Lower half of a toy robot's 45 g head. Coordinates from the wheel axle's middle: x right, y rear, z up.

- Neck: eye 7.0 wide, 11.6 across, at y 6.4, z 76.9. A rubber ring stands 0.5 proud each side, to be squeezed 0.3. It enters from below. Side caps pin it: stems 4.0 mm to x ±26.5, tapering to 3.6 at x ±6. Tilt 49° up, 17.5° down.
- Upper shell: 57 wide, seats at z 77.8; 1.9 pegs at x ±26.3, y −12.7 and 16.
- Lid pins: y 23.9, z 85.3; round 4.0 to x ±21.2, then 2.8 square. Lid underside z 82.8; its knuckles turn on the pins at x ±12.2 to 16.4, and it opens 90°. Lead clips, 0.6 thick, grip the pins at x ±16.9.
- AAA cell, across, y −7.6, z 76; plus left, reversal-proof. Contacts 6.6 x 0.3 at x ±24.15.
- Cell cover: ST2.2 screw, y −17.6, z 79.2.
- Switch: x −14, y 16; 2.0 holes 12.6 apart, knob below.
- Resistor: 3.2 x 9, x −19.5, y 6.6.

200,000 yearly.

So many neighbours meet here that separate brackets would add up their errors. One ABS injection moulding places them all on a 1.5 mm floor.

The fork for the neck is 7.4 mm wide at the tilt axis, which leaves the eye 0.2 mm each side and squeezes the rings 0.3. Its 2 mm cheeks are tied by a bridge in front and behind, because the rings would otherwise spread them. Windows below the bridges give the neck room to swing, and ramps lead the rings in from below. The underside of the bridges lies at z 77.1, which clears the neck by 0.2 mm at the 49° up needed. At z 76.5 the neck would meet the rear bridge at about 46° and overlap it by 0.2 mm at 49°.

The cell lies in a groove 0.25 mm deep, which leaves 1.25 mm of floor under it. Two saddles keep it from rolling, and it lies between end blocks, whose slots hold the contacts. On the plus side a shoulder with a 4.2 mm gap lets only the cell's pip through, so a reversed cell makes no contact. Square seats, half here and half in the shell, keep the lid's pins from turning.

The switch sits on two 1.9 mm studs, staked hot. Windows and front opening lean at 4 degrees, so that the mould halves shut on each other there. Only the two side holes need slides.

CAD program (build123d, mm):

```python
"""Head base. Two studs hold the switch: moulded long, and staked hot once it lies on them."""

import math
from build123d import *

DRAFT = 0.6
SHUT_OFF = 4  # the lean of a window's edge along which the mould's halves shut on each other
WALL = 1.5
RIB = 1.2
HOLE = 4.0
PLAY = 0.3
END_PLAY = 0.2
LEAD_IN = 0.3
PEG_LENGTH = 2.5
EAR = (6.4, 76.9)
NECK_HALF = 3.5
NECK_EYE = 11.6
HEAD_GROOVE = (6.3, 9.7)
HEAD_X, FACE_Y, HEAD_TOP, CHIN_Z = 28.5, -24.8, 86.4, 60.7
FACE_THICK, FRONT_WALL = 1.2, 1.2
SHELL_Y = FACE_Y + FACE_THICK
BASE_Y = SHELL_Y + FRONT_WALL
FLOOR_Z, RIM_Z, HEAD_TIP_Y = 69.5, 77.8, 28.2
HEAD_FLOOR = FLOOR_Z + WALL
CHIN = [(-21.0, CHIN_Z), (-14.2, FLOOR_Z)]
CHEEK = [(BASE_Y, 73.4), (-19.0, 73.4), (-15.0, RIM_Z)]
NAPE_Y, NAPE_TOP = 19.0, 80.8
HINGE = (23.9, 85.3)
NAPE_SLOPE = (HEAD_TIP_Y - NAPE_Y) / (HINGE[1] - FLOOR_Z)
OUTER_KNUCKLE = (21.4, 27.5)
TERMINAL_PIN, TERMINAL_PIN_X, TERMINAL_ROUND = 4.0, 13.1, 8.1
TERMINAL_SQUARE = 2.8
TERMINAL_SQUARE_LENGTH = 3.4
TERMINAL_POST_X = TERMINAL_PIN_X + TERMINAL_ROUND + TERMINAL_SQUARE_LENGTH
PIN_CRADLE_X, PIN_BLOCK = (17.8, 20.2), 3.2  # the cradle beside each inner knuckle; how far it reaches ahead of the pin
LID_THICK = 2.5
LID_BAR = 1.0
LID_STOP_X, LID_STOP_Z, NAPE_BEAM_Y = (6.0, 11.9), 82.0, 21.0  # two stops close to the knuckles, on a beam between the cradles
EAR_BOSS = 7.4
EAR_BOSS_X = 26.5
EAR_STEM = 3.6
FORK_THICK, FORK_TOP, FORK_BRIDGE_Z, FORK_RAMP = 2.0, 81.9, 77.1, (0.5, 2.0)  # FORK_BRIDGE_Z: the bridges' underside, clear of the neck at 49 degrees up; FORK_RAMP: leads the friction rings in
SHELL_PEGS, SHELL_PEG = [(x, y) for x in (-26.3, 26.3) for y in (-12.7, 16.0)], 1.9
LID_POSTS = [(-19.0, -18.0), (19.0, -18.0)]
NECK_SLOT = (-2.6, 19.65)
FRONT_GAP = 26.5  # half the opening between the two flanges at the front of the base, at their top
CELL, CELL_D, CELL_LENGTH = (-7.6, 76.0), 10.3, 44.3  # IEC R03 (AAA), 10.5 x 44.5 at most; plus on the left
CELL_RIB_X, CELL_RIB_Z, BAY_HALF, BAY_BLOCK_Z = 9.0, 73.5, 4.6, 76.9  # the saddles and the bay's end blocks
PIP_GAP, PIP_DEPTH, CELL_TRAVEL = 4.2, 0.6, 1.0  # only the pip (3.8 x 0.8) passes the plus shoulders; the minus ones stop the cell
SPRING_D = 3.6
SPRING_FITTED = 4.0
CONTACT_THICK = 0.3
CONTACT_WIDTH = 6.6
CONTACT_SLOT = 0.5
CONTACT_X = (CELL_LENGTH + SPRING_FITTED) / 2  # the contacts' faces
MARK, MARK_SIZE, MARK_LINE, MARK_HEIGHT = (17.0, -11.1), 2.6, 0.7, 0.3  # plus and minus in the bay's floor
DOOR_HALF = 5.4
DOOR_SCREW = (0.0, -17.6)
DOOR_LUG_Z = 79.2
DOOR_BOSS = 4.8
KERB_X = (10.0, 16.0)
KERB_HEIGHT = 2.5
SCREW_PILOT = 1.7
SCREW_PILOT_DEPTH = 8.0
STAKE, STAKE_HEAD, STAKE_HEIGHT = 1.9, 3.8, 0.7
SWITCH = (-14.0, 16.0)
SWITCH_TRAVEL = 2.0
SWITCH_KNOB = 2.0
SWITCH_EAR_X, SWITCH_EAR_THICK = 6.3, 0.3
RESISTOR = (-19.5, 6.6, 72.8)
RESISTOR_D = 3.2
RESISTOR_LENGTH = 9.0


def mirrored(points):
    return [(side * u, v) for u, v in points for side in (-1, 1)]


def drafted(sketch, start, end, angle=DRAFT):
    """The sketch raised from one height to another: true to size at start, its sides leaning in toward end."""
    solids = []
    for face in sketch.faces():
        prism = Solid.extrude(Pos(Z=start) * face, (0, 0, end - start))
        sides = [f for f in prism.faces() if abs(f.normal_at().Z) < 0.5]
        solids.append(prism.draft(sides, Plane((0, 0, start), z_dir=(0, 0, end - start)), angle) if angle else prism)
    return Compound(solids)


def raised(sketch, start, end):
    return drafted(sketch, start, end, 0)


def across(sketch, start, end):
    """A side view (y, z), drawn out along x."""
    return Plane.YZ.location * raised(sketch, start, end)


def outline(*points):
    with BuildSketch() as s:
        with BuildLine():
            Polyline(*points, close=True)
        make_face()
    return s.sketch


def panel(u0, u1, v0, v1):
    with BuildSketch() as s:
        with Locations(((u0 + u1) / 2, (v0 + v1) / 2)):
            Rectangle(abs(u1 - u0), abs(v1 - v0))
    return s.sketch


def spots(points, d):
    with BuildSketch() as s:
        with Locations(*points):
            Circle(d / 2)
    return s.sketch


def turned(*points, start=0, sweep=360):
    """The profile (r, z) revolved about z."""
    with BuildPart() as p:
        with BuildSketch(Plane.XZ.rotated((0, 0, start))):
            add(outline(*points))
        revolve(axis=Axis.Z, revolution_arc=sweep)
    return p.part


def bore(d, mouth, end, lead=0.15, through=False):
    """A hole along z, with a lead-in at its mouth (and at its end, if it goes through)."""
    step = math.copysign(lead, end - mouth)
    far = [(d / 2, end - step), (d / 2 + lead, end)] if through else [(d / 2, end)]
    return turned((0, mouth), (d / 2 + lead, mouth), (d / 2, mouth + step), *far, (0, end))


def stake(d, foot, grip, head, staked):
    """A stud along z through a piece grip thick: as moulded, or with its end pressed hot into a head."""
    top = foot + grip
    with BuildPart() as p:
        add(raised(spots([(0, 0)], d), foot, top))
        add(raised(spots([(0, 0)], STAKE_HEAD if staked else d), top, top + head * (1 if staked else (STAKE_HEAD / d) ** 2)))
    return p.part


def taper(length, angle=DRAFT):
    return abs(length) * math.tan(math.radians(angle))


def nape(z):
    """The slanted back of the head."""
    return NAPE_Y + (z - FLOOR_Z) * NAPE_SLOPE


def floor_line(lift):
    """The underside of the head from chin to nape, raised into the wall by lift."""
    return [(BASE_Y - 5, CHIN_Z + lift), (CHIN[0][0] - 0.47 * lift, CHIN_Z + lift), (CHIN[1][0] - 0.47 * lift, FLOOR_Z + lift),
            (NAPE_Y - 0.57 * lift, FLOOR_Z + lift), (nape(HEAD_TOP) - 1.15 * lift, HEAD_TOP)]


def pin_seat(reach):
    """Half in the base and half in the shell, it holds the square ends of the terminal pins."""
    half = TERMINAL_SQUARE / 2
    return across(panel(HINGE[0] - half, HINGE[0] + half, HINGE[1] - half, HINGE[1] + half), -reach, reach)


def under_head():
    """All that lies below the floor and behind the nape."""
    return across(outline(*floor_line(0), (HEAD_TIP_Y + 20, HEAD_TOP), (HEAD_TIP_Y + 20, CHIN_Z - 5), (BASE_Y - 5, CHIN_Z - 5)), -HEAD_X - 1, HEAD_X + 1)


def base_block():
    return drafted(panel(-HEAD_X, HEAD_X, BASE_Y + 0.05, HEAD_TIP_Y + 2), RIM_Z, CHIN_Z)


def front_gap():
    """The opening between the base's front flanges, which narrows toward the chin."""
    return drafted(panel(-FRONT_GAP, FRONT_GAP, BASE_Y - 3, BASE_Y + 3), CHEEK[0][1], CHIN_Z + WALL, SHUT_OFF)


def neck_way():
    """The neck's room in the base: the fork, a tapered window before and behind it to swing in, and a ramp for each friction ring."""
    lean = taper(FORK_BRIDGE_Z - FLOOR_Z, SHUT_OFF)
    window = NECK_HALF + END_PLAY + lean
    wide, eye, (flare, rise) = NECK_HALF + END_PLAY + taper(EAR[1] - FLOOR_Z), NECK_EYE / 2 + PLAY, FORK_RAMP
    ramps = outline((-wide - flare, FLOOR_Z), (wide + flare, FLOOR_Z), (wide - 0.05, FLOOR_Z + rise), (0.05 - wide, FLOOR_Z + rise))
    with BuildPart() as p:
        for way, end in zip((-1, 1), NECK_SLOT):
            add(drafted(panel(-window, window, EAR[0] + way * (eye - lean - END_PLAY), end), FLOOR_Z, FORK_BRIDGE_Z, SHUT_OFF))
        add(drafted(panel(-wide, wide, EAR[0] - eye, EAR[0] + eye), FLOOR_Z, FORK_TOP))
        add(Plane.XZ.location * raised(ramps, -EAR[0] - HEAD_GROOVE[1] / 2, -EAR[0] + HEAD_GROOVE[1] / 2))
    return p.part


def cell_bay():
    """What stands on the floor round the cell: two saddles, an end block with a slot for each contact, the polarity marks and the kerbs for the cover."""
    y, root, back = CELL[0], HEAD_FLOOR - 0.5, CONTACT_X + CONTACT_THICK
    with BuildPart() as p:
        for side, shoulder, gap in ((-1, CONTACT_X - PIP_DEPTH, PIP_GAP), (1, CONTACT_X - SPRING_FITTED + CELL_TRAVEL, SPRING_D + 0.5)):
            add(drafted(panel(side * CELL_RIB_X - RIB / 2, side * CELL_RIB_X + RIB / 2, y - BAY_HALF, y + BAY_HALF), root, CELL_RIB_Z))
            add(drafted(panel(side * (shoulder - 0.06), side * (HEAD_X - WALL + 0.5), y - BAY_HALF, y + BAY_HALF), root, BAY_BLOCK_Z))
            add(drafted(panel(0.5 * side * shoulder, side * CONTACT_X, y - gap / 2, y + gap / 2), BAY_BLOCK_Z, HEAD_FLOOR), mode=Mode.SUBTRACT)
            rake = taper(BAY_BLOCK_Z - HEAD_FLOOR)
            slot = outline((side * back, HEAD_FLOOR), (side * (back + rake), BAY_BLOCK_Z), (side * (back + rake - CONTACT_SLOT), BAY_BLOCK_Z), (side * (back + 2 * rake - CONTACT_SLOT), HEAD_FLOOR))
            add(Plane.XZ.location * raised(slot, -y - CONTACT_WIDTH / 2 - 0.05, -y + CONTACT_WIDTH / 2 + 0.05), mode=Mode.SUBTRACT)
            kerb = y + DOOR_HALF + RIB + 0.05
            add(drafted(panel(side * KERB_X[0], side * KERB_X[1], kerb, kerb + RIB), root, HEAD_FLOOR + KERB_HEIGHT))
        with BuildSketch(Plane.XY.offset(root)):
            with Locations(*mirrored([MARK])):
                Rectangle(MARK_SIZE, MARK_LINE)
            with Locations((-MARK[0], MARK[1])):
                Rectangle(MARK_LINE, MARK_SIZE)
        extrude(amount=HEAD_FLOOR + MARK_HEIGHT - root)
    return p.part


staked = True

floor, inside, rear, fork = HEAD_FLOOR, HEAD_X - WALL, HEAD_TIP_Y + 2, NECK_HALF + END_PLAY + FORK_THICK
with BuildPart() as p:
    add(base_block())
    add(across(outline((BASE_Y - 1, CHEEK[0][1]), *CHEEK[1:], (CHEEK[2][0], RIM_Z + 1), (BASE_Y - 1, RIM_Z + 1)), -HEAD_X - 1, HEAD_X + 1), mode=Mode.SUBTRACT)
    add(raised(panel(-inside + 0.3, inside - 0.3, NAPE_Y, rear), RIM_Z, NAPE_TOP))
    for side in (-1, 1):  # it rises behind the pins, to brace their seats
        add(drafted(panel(side * PIN_CRADLE_X[0], side * (inside - 0.3), NAPE_Y, rear), NAPE_TOP, HINGE[1]))
    above_floor = across(outline(*floor_line(WALL), (BASE_Y - 5, HEAD_TOP)), -HEAD_X, HEAD_X)
    for room in (drafted(panel(-inside - 0.03, inside + 0.03, BASE_Y + RIB, rear + 2), HINGE[1], CHIN_Z), front_gap()):
        add(above_floor & room, mode=Mode.SUBTRACT)
    # the ears' bosses, and the fork, which two bridges close so that the friction rings can't spread it
    for side in (-1, 1):
        add(drafted(panel(side * EAR_BOSS_X, side * (inside + 0.5), EAR[0] - EAR_BOSS / 2 - 0.08, EAR[0] + EAR_BOSS / 2 + 0.08), floor - 0.5, EAR[1]))
        add(across(spots([EAR], EAR_BOSS), side * (EAR_BOSS_X + 0.1), side * (HEAD_X - 0.1)))
    reach = NECK_EYE / 2 + PLAY + RIB
    add(drafted(panel(-fork, fork, EAR[0] - reach, EAR[0] + reach), floor - 0.5, FORK_TOP))
    # the lid's hinge: a cradle and a square seat for each pin, the beam between them, its stops, and the posts that it lies on
    add(drafted(panel(-PIN_CRADLE_X[1] + 0.5, PIN_CRADLE_X[1] - 0.5, NAPE_BEAM_Y, rear), floor + 2, NAPE_TOP))
    for side in (-1, 1):
        for x0, x1 in (PIN_CRADLE_X, (OUTER_KNUCKLE[0], TERMINAL_POST_X)):
            add(drafted(panel(side * x0, side * x1, HINGE[0] - PIN_BLOCK, rear), floor, HINGE[1]))
        add(drafted(panel(side * LID_STOP_X[0], side * LID_STOP_X[1], NAPE_BEAM_Y - 0.8, HINGE[0] - LID_BAR + 0.09), floor + 0.5, LID_STOP_Z))
    add(pin_seat(HEAD_X), mode=Mode.SUBTRACT)
    add(across(spots([HINGE], TERMINAL_PIN), -OUTER_KNUCKLE[0], OUTER_KNUCKLE[0]), mode=Mode.SUBTRACT)
    add(drafted(spots(LID_POSTS, 2.8), CHIN_Z + 1, HINGE[1] - LID_THICK))
    add(drafted(spots(SHELL_PEGS, SHELL_PEG + 2.1), floor - 0.5, RIM_Z))
    # the cell's bay, the boss for its cover's screw, and the resistor's bed
    add(cell_bay())
    add(across(spots([CELL], CELL_D + 0.2), PIP_DEPTH + 0.1 - CONTACT_X, CONTACT_X - SPRING_FITTED + CELL_TRAVEL - 0.1), mode=Mode.SUBTRACT)
    add(drafted(spots([DOOR_SCREW], DOOR_BOSS), CHIN_Z + 1, DOOR_LUG_Z))
    with Locations(DOOR_SCREW):
        add(bore(SCREW_PILOT, DOOR_LUG_Z, DOOR_LUG_Z - SCREW_PILOT_DEPTH, LEAD_IN), mode=Mode.SUBTRACT)
    with Locations(RESISTOR[:2]):
        add(drafted(panel(-RESISTOR_D / 2 - 0.8, RESISTOR_D / 2 + 0.8, -RESISTOR_LENGTH / 4, RESISTOR_LENGTH / 4), floor - 0.5, RESISTOR[2] - 0.3))
    add(Pos(*RESISTOR) * Rot(90, 0, 0) * raised(spots([(0, 0)], RESISTOR_D + 0.06), -RESISTOR_LENGTH / 2, RESISTOR_LENGTH / 2), mode=Mode.SUBTRACT)
    with Locations((*SWITCH, 0)):
        with Locations((-SWITCH_EAR_X, 0), (SWITCH_EAR_X, 0)):
            add(stake(STAKE, floor, SWITCH_EAR_THICK, STAKE_HEIGHT, staked))
        reach, wide = SWITCH_TRAVEL + SWITCH_KNOB / 2 + 0.2, SWITCH_KNOB / 2 + 0.2
        add(drafted(panel(-reach, reach, -wide, wide), floor, FLOOR_Z, 2), mode=Mode.SUBTRACT)
    add(under_head(), mode=Mode.SUBTRACT)
    add(neck_way(), mode=Mode.SUBTRACT)
    with Locations(*SHELL_PEGS):
        add(bore(SHELL_PEG, RIM_Z, RIM_Z - PEG_LENGTH - END_PLAY, 0.1), mode=Mode.SUBTRACT)
    for side in (-1, 1):
        add(across(spots([EAR], HOLE), side * (EAR_BOSS_X - 1), side * HEAD_X), mode=Mode.SUBTRACT)
        add(across(spots([EAR], EAR_STEM + 0.1), side * NECK_HALF, side * EAR_BOSS_X), mode=Mode.SUBTRACT)

result = p.part
```
